Please design the propeller guard for two of the four rotors on a 75 g indoor quadcopter; we need 200,000 a year. Origin is the rotor axis, z = 0 the floor, x the pod's outward direction, sizes in mm.

The seat is flat at z = 27.4, from the bearing tower, radius 5.7 there, out to radius 10, and 60° to either side of x. It has a pilot hole for a 1.4 screw at radius 8.1 on x, and two 1.55 holes through its 0.9 wall, at the same radius and ±46°.

The propeller is 98 across and its blades stay above z = 47. The aircraft's diagonal lies 8° anticlockwise from x, seen from above. With the aircraft level, a flat wall along either side must stay at least 5 off the blade tips. The guard may reach 73 from the axis. It gets bumped at walking pace, by walls and by people, and owners replace it themselves.

A guard that is bumped all day should bend and recover, so it is injection moulded in polypropylene.

It is an open fan below the blades. Two arms leave the root and each forks 26 mm from the axis into spokes 2.5 mm wide, which thin from about 1.4 mm at the fork to 1.0 mm near the rim. The fan rises like a shallow dish to a rim 33 to 40 mm above the floor, which keeps it clear of the blades. The rim's corners lie 58 to 66 mm from the axis, so a flat wall stops about 11 mm from the tips.

The fan is turned 7° against its root, which brings it within a degree of the aircraft's diagonal and shields both sides alike. That makes the part handed.

The root is 1.5 mm thick. One screw holds it, and two 1.4 mm pegs in the seat's holes stop it from turning. Balls 4.5 mm across blunt the rim's free ends.

The part in CadQuery (millimetres):

```python
"""Guard B."""

import math
import cadquery as cq

DRAFT = 1.0
CLEAR_D = 1.6
GUARD_TURN, GUARD_Z, GUARD_ROOT_T, GUARD_T, GUARD_FLAT_R, GUARD_DISH = 7, 27.4, 1.5, 1.0, 18, 0.0047
GUARD_IN_R, GUARD_OUT_R, GUARD_SPAN, GUARD_SCREW_R = 5.9, 11.4, 64, 8.1
GUARD_PEG_D, GUARD_PEG_H, GUARD_PEG_ANGLE = 1.4, 1.4, 46
RIM = [(57.9, 59.6), (59.7, 43.4), (65.5, 13.5)]  # radius and angle of the ball and the corners
RIM_W, RIM_H, RIM_FLANGE, BALL_D, NUB_D = 1.7, 2.2, 1.8, 4.5, 1.4
SPOKE_W, FORK = 2.5, (26, 35)
SPOKES = [[(9.9, 57), (25.8, 39.4), (47, 34), (58.8, 45)], [(9.6, 40), (25.6, 30.5), (47, 25), (64.7, 12.6)]]


def tan(degrees):
    return math.tan(math.radians(degrees))


def polar(r, degrees):
    return cq.Vector(r * math.cos(math.radians(degrees)), r * math.sin(math.radians(degrees)), 0)


def turned(*points):
    """A solid about z from its profile (r, z)."""
    return cq.Workplane("XZ").polyline(points).close().revolve(360, (0, 0), (0, 1))


def post(d, z0, z1, draft=DRAFT):
    """A round post or hole, d across at z0, that widens toward z1."""
    return turned((0, z0), (d / 2, z0), (d / 2 + abs(z1 - z0) * tan(draft), z1), (0, z1))


def beside(points, distance):
    """The corners of a line that runs at a distance to the left of the given one."""
    normals = [cq.Vector(0, 0, 1).cross(b - a).normalized() for a, b in zip(points, points[1:])]
    pairs = zip(normals[:1] + normals, normals + normals[-1:])
    return [p + (a + b) * (distance / (1 + a.dot(b))) for p, (a, b) in zip(points, pairs)]


def strip(points, width):
    return beside(points, width / 2) + beside(points, -width / 2)[::-1]


def guard_pegs():
    return [polar(GUARD_SCREW_R, hand * GUARD_PEG_ANGLE) for hand in (1, -1)]


def sector(plane, r0, r1, span):
    start = polar(r1, -span)
    return (
        plane.moveTo(start.x, start.y)
        .threePointArc((r1, 0), polar(r1, span))
        .lineTo(*polar(r0, span).toTuple()[:2])
        .threePointArc((r0, 0), polar(r0, -span))
        .close()
    )


def dish_height(r):
    """The middle of the guard's dish."""
    return GUARD_Z + GUARD_T / 2 + GUARD_DISH * max(r - GUARD_FLAT_R, 0) ** 2


def dish(above, below, reach=75, root=0.0):
    """The guard's dish between two heights over its middle; its top stands so much higher at the root."""
    def curve(dz, more):
        z = dish_height(0) + dz
        return [(GUARD_FLAT_R, z + more), ((GUARD_FLAT_R + reach) / 2, z), (reach, dish_height(reach) + dz)]
    top, bottom = curve(above, root), curve(below, 0)
    return (
        cq.Workplane("XZ")
        .moveTo(0, top[0][1])
        .lineTo(*top[0])
        .bezier(top)
        .lineTo(*bottom[-1])
        .bezier(bottom[::-1])
        .lineTo(0, bottom[0][1])
        .close()
        .revolve(360, (0, 0), (0, 1))
        .rotate((0, 0, 0), (0, 0, 1), 180)
    )


def fan(r, angle):
    """A point of the guard's fan, whose turn against the root grows outward."""
    return polar(r, angle + GUARD_TURN * min(r / FORK[0], 1))


def on_dish(p):
    return cq.Vector(p.x, p.y, dish_height(math.hypot(p.x, p.y)))


def rim_corners():
    return [fan(r, -a) for r, a in RIM] + [fan(r, a) for r, a in reversed(RIM)]


def rim_bars():
    """The bead along the rim: one bar from corner to corner, mitred."""
    corners, bars = rim_corners(), []
    inner = beside(corners, RIM_W / 2)

    def section(p, q):
        c, u, up, straight = on_dish(p), q - p, cq.Vector(0, 0, 1), (RIM_H - RIM_W * 0.7) / 2
        a, b, d, e = (c + u * i + up * (straight * j) for i, j in ((1, -1), (1, 1), (-1, 1), (-1, -1)))
        return cq.Wire.assembleEdges([
            cq.Edge.makeLine(a, b),
            cq.Edge.makeBezier([b, b + up * 0.75, d + up * 0.75, d]),
            cq.Edge.makeLine(d, e),
            cq.Edge.makeBezier([e, e - up * 0.75, a - up * 0.75, a]),
        ])
    for p0, p1, q0, q1 in zip(corners, corners[1:], inner, inner[1:]):
        bars.append(cq.Solid.makeLoft([section(p0, q0), section((p0 + p1) * 0.5, (q0 + q1) * 0.5), section(p1, q1)]))
    return bars


def make_guard_b():
    corners = rim_corners()
    plane = cq.Workplane("XY", origin=(0, 0, GUARD_Z - 1))
    guard = sector(plane, GUARD_IN_R, GUARD_OUT_R, GUARD_SPAN).moveTo(GUARD_SCREW_R, 0).circle(CLEAR_D / 2).extrude(20)
    outlines = [corners + beside(corners, RIM_FLANGE)[::-1]]
    for hand in (1, -1):
        spokes = [[fan(r, hand * a) for r, a in spoke] for spoke in SPOKES]
        blend = [polar(GUARD_OUT_R, hand * GUARD_SPAN), beside(spokes[0], hand * (SPOKE_W / 2 - 0.05))[1], spokes[0][1], polar(GUARD_SCREW_R, hand * (GUARD_SPAN - 10))]
        outlines += [strip(spoke, SPOKE_W) for spoke in spokes]
        outlines += [[*spokes[0][:2], fan(FORK[0] - 0.5, hand * FORK[1]), *spokes[1][1::-1]], blend]
    for outline in outlines:
        guard = guard.union(cq.Workplane("XY", origin=(0, 0, GUARD_Z - 1)).polyline(outline).close().extrude(20))
    guard = guard.intersect(dish(GUARD_T / 2, -GUARD_T / 2, root=GUARD_ROOT_T - GUARD_T))
    guard = guard.union(cq.Workplane("XY").newObject(rim_bars()))
    for corner in (corners[0], corners[-1]):
        guard = guard.union(cq.Workplane("XY").sphere(BALL_D / 2).translate(on_dish(corner)))
    for a, b, t in ((0, 1, 0.45), (5, 4, 0.45), (1, 2, 0.5), (4, 3, 0.5)):  # ejector nubs
        p = on_dish(corners[a] + (corners[b] - corners[a]) * t)
        guard = guard.union(post(NUB_D - 0.1, -RIM_H / 2 - 0.7, 0).translate(p))
    peg = turned((0, GUARD_Z - GUARD_PEG_H), (GUARD_PEG_D / 2 - 0.2, GUARD_Z - GUARD_PEG_H), (GUARD_PEG_D / 2, GUARD_Z - GUARD_PEG_H + 0.3), (GUARD_PEG_D / 2, GUARD_Z + 0.3), (0, GUARD_Z + 0.3))
    for p in guard_pegs():
        guard = guard.union(peg.translate(p))
    return guard


result = make_guard_b()
```
